- 100 a year, to cover a battery and electrics box on an outdoor chassis.
- Datum: the box's middle. x points across, y rearward.
- The box is 606 mm wide and 588 mm long outside.
- Six bosses with M6 threads carry the lid, at x ±289 and y 0, ±276. Their tops stand 4 mm above the box's rim.
- Inside the bosses runs a foam seal, 6 mm thick when free, which the lid squeezes to 4 mm.
- Three ribs, 6.35 mm thick, 19 mm high and 540 mm long, are welded across the underside at y 0 and ±256.
- An upright aerial stands 23 mm behind the box's rear wall.
- Loads: the seal's pressure, hands, and a small radio transmitter laid on top.
- Rain must run off outside the box. Bare hands lift the lid by its edge.

A flat sheet is the simplest cover here, since the ribs give it stiffness across the 578 mm between screw rows. It is laser-cut from 2.66 mm DC01 and needs no bending.

The lid is 630 × 612 mm, 12 mm larger than the box on every side. Water then drips clear of the walls, and fingers find an edge to lift. At the rear this leaves 11 mm to the aerial.

Six 7 mm holes lie over the bosses and give the M6 screws 1 mm of play for the welded box. The lid rests on the bosses, so the screws can't crush the seal beyond its 4 mm.

The corners have a 3 mm radius. Both rims of the cut outline get a 0.3 mm chamfer, so the edge doesn't cut a hand and holds its paint.

The part in CadQuery (millimetres):

```python
"""Lid."""

import cadquery as cq

LID_T = 2.66
EDGE_BREAK = 0.3  # on cut sheet that a hand meets and that is too long for the tumbler
BOX_W = 606
BOX_FRONT = -70
BOX_REAR = 518
BOX_L = BOX_REAR - BOX_FRONT
LID_OVER, LID_CORNER, LID_SCREW_STEP = 12, 3, 276
LID_W, LID_L = BOX_W + 2 * LID_OVER, BOX_L + 2 * LID_OVER
LID_SCREWS = [(s * (BOX_W / 2 - 14), k * LID_SCREW_STEP) for s in (1, -1) for k in (-1, 0, 1)]
M6_CLEAR = 7


result = (
    cq.Workplane("XY")
    .box(LID_W, LID_L, LID_T, centered=(True, True, False))
    .edges("|Z")
    .fillet(LID_CORNER)
    .faces("|Z")
    .edges()
    .chamfer(EDGE_BREAK)
    .faces(">Z")
    .workplane(origin=(0, 0, 0))
    .pushPoints(LID_SCREWS)
    .hole(M6_CLEAR)
)
```
